Drips inside a centrifuge's chamber can run down the motor's neck into an open air chimney round it. A small roof on the neck has to throw them clear. All heights are from the chamber floor.
- Neck: stationary, smooth, 44 mm across, top at 56 mm. It offers no screw holes.
- Chimney: 73 mm across outside at its top, 20 mm high, on the neck's axis. Air rises out of it and needs a gap of at least 7 mm all round.
- Rotor: its hollow underside spins round the neck at 11,000 rpm. The hollow's radius is 65 mm at 26 mm height and 48.5 mm at 63 mm. Keep 10 mm away.
- The neck sways on soft mounts, and the roof and the rotor with it. The chimney stands still.
- It is pushed on from above by hand and wiped with 70% ethanol.
- Quantity: 1,500 a year.

With no screw holes in the neck, the roof has to hold itself. I mould it in EPDM with a bore of 41.8 mm. On the 44 mm neck it is stretched by 5%, and it grips over a length of 22 mm. Pushing it on dry takes some 60 N, reckoned with a modulus of 3 MPa and a friction of 1, which two hands can give. The same grip closes the joint, so a drip that runs down the neck is led onto the roof.

The roof falls 6 mm over its 23 mm width, then turns down into a rim. The rim's inside is 92 mm across, 9.5 mm outside the chimney's top, so drips miss its mouth.

On the neck the rim's edge sits 22 mm up, 2 mm above the chimney's top. The roof's underside stays 7.9 mm from the chimney, which lets the air out. Neither the smooth neck nor the bore has a stop to set this height, and pushed 1 mm too far, the roof leaves the air only 6.9 mm of its 7 mm. A lip over the neck's top would be a stop, but the rotor's hub turns just 9 mm above that top. So the grip runs up to 54 mm, where the 2 mm bevel of the neck's top edge begins, and its upper edge serves as the gauge: the roof is pushed down until the whole bevel shows, and no further. Half a millimetre too far still leaves the air 7.4 mm. A band of bare neck under the bevel shows that the roof sits too low, also after wiping. The grip's upper edge stays 11 mm below the hub.

Outside, the rim is 96 mm across. The rotor's hollow is about 16 mm away there, and the sway doesn't narrow that, as the rotor rides on the same motor. The chimney stands still: the roof can sway 9.5 mm sideways before its drips reach the mouth, but only 2.8 mm before its rim comes within 7 mm of the chimney's top and leaves the air too little on that side. How far the neck sways as the rotor runs up is still to be measured. The walls are 2 to 3 mm thick, so the rubber cures evenly.

CAD program (OpenSCAD, mm):

```openscad
// Motor hood. Grips the motor's neck and sheds drips outside the chimney.
// z = 0 lies 28 mm above the chamber floor.

$fn = 192;

NECK_R = 22;
CHIMNEY_R = 34;
HOOD_BORE = NECK_R - 1.1;  // stretched 5% onto the neck
GRIP_TOP = 26;  // set level with the foot of the neck's bevel, it gives the roof its height

hood_underside = [
    [HOOD_BORE, GRIP_TOP],
    [HOOD_BORE, 4],
    [CHIMNEY_R + 11, -2],
    [CHIMNEY_R + 12, -6]
];

rotate_extrude()
    polygon(concat(hood_underside, [
        [CHIMNEY_R + 14, -6],
        [CHIMNEY_R + 13, 0],
        [HOOD_BORE + 3, 6],
        [HOOD_BORE + 2.5, GRIP_TOP]
    ]));
```
